Two screws hold the automatic-winding bridge of a watch movement onto the train bridge, which is brass and only 0.4 mm thick. That is too little thread. We need a piece that gives each screw a proper hold and, at one of the two places, also keeps the upper bridge from turning.

Measure from the train bridge's inner face, outwards. The train bridge fills 0 to 0.40 mm and has a 1.50 mm hole. The upper bridge stands on it, and its screw seat is at 1.15. There it has a 1.50 mm wide slot at one screw and a 1.7 mm round hole at the other. A steady pin 13.5 mm from the slot places the upper bridge, and the slot points at that pin. The screw is S0.8 x 0.2, 0.9 mm long under its head. Inside the train bridge 0.4 mm is free. Side load is about 2 N. One design serves both places: 1,000,000 a year.

The screw pulls outwards, so the piece needs a shoulder on the inner side. I turn it from 303 stainless bar, which cuts and taps cleanly, with a 1.9 mm flange, 0.2 mm thick, against the train bridge's inner face. The screw then draws the flange tight and doesn't rely on the press fit.

The part in the train bridge is 1.52 mm, a 0.02 mm press in the 1.50 hole. Above it the diameter drops to 1.485, which slides into the 1.50 slot with 0.015 mm of play and stands free in the 1.7 hole.

The top ends at 1.10 mm, 0.05 below the screw seat, so the head clamps the upper bridge and not the bush. The S0.8 thread runs right through, and the screw engages 0.85 mm of it, just over one diameter. The wall outside the thread is 0.34 mm.

The part in CadQuery (millimetres):

```python
"""Screw bush.

Heights are from the movement's dial seat, and +z points inwards: the train bridge's
inner face is at z = -3.55 (SEAT), and the flange is uppermost here.
"""

import cadquery as cq

TIGHT = 0.02
CENTRE = (0, 0)
SEAT = -3.55
BRIDGE = (-3.95, SEAT)
THREAD = 0.8
AUTO_SCREW_SEAT = -4.7
BUSH_D = 1.5


def steps(start, *stations):
    """A stepped shaft from start upward: each station is (diameter, its top)."""
    shaft = cq.Workplane("XY", origin=(*CENTRE, start))
    for d, top in stations:
        shaft = shaft.circle(d / 2).extrude(top - start).faces(">Z").workplane()
        start = top
    return shaft


BUSH_START, BUSH = AUTO_SCREW_SEAT + 0.05, [(BUSH_D - 0.015, BRIDGE[0]), (BUSH_D + TIGHT, SEAT), (1.9, SEAT + 0.2)]

result = steps(BUSH_START, *BUSH).hole(THREAD)
```
